- Job: a diagonal that hangs one end of a towed sonar body's frame from the beam that the crane lifts.
- Datum: the top of the bottom runner, a 60 mm wide box section, and the vertical face of the lifting beam.
- Upper end: on that face, centred 305 mm above the runner's top.
- Lower end: on the runner's top, as near to the beam as the room allows.
- In the way: a rib's foot on the runner, 8 mm high, from 347 to 423 mm out from the beam's face.
- Also in the way: a sonar array's housing, which reaches in over the runner's middle, where the brace stands, 30 to 47 mm above the runner's top and out to 340 mm from the beam's face.
- Load: up to 8.8 kN of hanging weight, at four times the body's weight.
- It also carries a zinc disc anode, 60 mm across, on one M10 bolt.
- Seawater to 3,000 m; both neighbours are stainless steel 316.
- Eight a year.

The lift only pulls on the brace, so a flat bar is enough: 25 x 10 mm in 316, which welds to its neighbours and makes no galvanic couple with them. It is sawn to 553 mm on its centre line, with one end cut to lie on the runner and the other to stand against the beam.

A bar that landed short of the rib's foot would run into the array's housing, so it has to pass over the foot, and the foot sets the slope. At 33.5 degrees the bar's lower edge passes 2.4 mm above it; at 35 degrees it would cut into it. The bar then lands 461 mm from the beam, and passes 18 mm above the housing.

The pull along the bar is 8.8/sin 33.5° = 15.9 kN. The weakest section is at the anode's 11 mm hole: (25 - 11) x 10 = 140 mm2, so 114 MPa against a yield of 205. The hole lies on the centre line, 150 mm from the upper end.

The model, in build123d:

```python
"""Brace. Four of these hang bow and stern from the lifting beams; at four times the weight in air no member of the frame carries over 130 MPa.

It is drawn lying down: X runs along its centre line from the runner's top to the beam's face, Y across its 25 mm, upward, and Z through its thickness.
"""

from collections import namedtuple
from math import radians, sin, tan
from build123d import *

UP = (0, 0, 1)
DOWN = (0, 0, -1)
LOW = (Align.CENTER, Align.CENTER, Align.MIN)
Section = namedtuple("Section", "kind w h wall")
RUNNER = Section("box", 60, 40, 3)
BEAM = Section("box", 50, 50, 3)
BRACE = Section("rect", 25, 10, 0)
TUBE_R = 4
RIM_Z = 370
BEAM_Z = RIM_Z - BEAM.h
FLOOR_Z = RUNNER.h
BRACE_ANGLE = 33.5
BRACE_L = (BEAM_Z + BEAM.h / 2 - FLOOR_Z) / sin(radians(BRACE_ANGLE))
ANODE_AT = BRACE_L - 150
CLEAR = {3: 3.4, 4: 4.5, 5: 5.5, 6: 6.6, 8: 9, 10: 11}


def place(x=0, y=0, z=0, way=UP, across=None):
    """A location whose z axis points the given way."""
    return Plane(origin=(x, y, z), z_dir=way, x_dir=across).location


Drilling = namedtuple("Drilling", "at into d depth pitch blind reamed", defaults=(0, False, False))


def plain(at, into, d, depth, blind=False, reamed=False):
    return Drilling(at, into, d, depth, 0, blind, reamed)


def core_of(hole):
    """Diameter and depth of the drill; a blind thread is drilled three pitches deeper."""
    return (round(hole.d - hole.pitch, 1) if hole.pitch else hole.d), hole.depth + 3 * hole.pitch * hole.blind


def drill(holes):
    """Takes these holes out of the part being built."""
    for hole in holes:
        with Locations(place(*hole.at, way=hole.into)):
            Cylinder(hole.d / 2, hole.depth, align=LOW, mode=Mode.SUBTRACT)
            if hole.pitch and hole.blind:
                d, depth = core_of(hole)
                Cylinder(d / 2, depth, align=LOW, mode=Mode.SUBTRACT)


Bar = namedtuple("Bar", "section length start end holes bevels", defaults=(0, 0, (), (0, 0)))
BRACE_BAR = Bar(BRACE, BRACE_L, BRACE_ANGLE - 90, BRACE_ANGLE, [plain((ANODE_AT, 0, BRACE.h / 2), DOWN, CLEAR[10], BRACE.h)])
bar = BRACE_BAR

s = bar.section
with BuildPart() as piece:
    with BuildSketch(Plane.YZ.offset(-s.w)):
        if s.kind == "angle":
            Polygon((0, 0), (s.w, 0), (s.w, s.wall), (s.wall, s.wall), (s.wall, s.h), (0, s.h), align=None)
        elif s.kind == "rect":
            Rectangle(s.w, s.h)
        else:
            RectangleRounded(s.w, s.h, TUBE_R)
            RectangleRounded(s.w - 2 * s.wall, s.h - 2 * s.wall, TUBE_R - s.wall, mode=Mode.SUBTRACT)
    extrude(amount=bar.length + 2 * s.w)
    split(bisect_by=Plane(origin=(0, 0, 0), z_dir=(1, -tan(radians(bar.start)), -tan(radians(bar.bevels[0])))), keep=Keep.TOP)
    split(bisect_by=Plane(origin=(bar.length, 0, 0), z_dir=(1, -tan(radians(bar.end)), -tan(radians(bar.bevels[1])))), keep=Keep.BOTTOM)
    drill(bar.holes)

result = piece.part
```
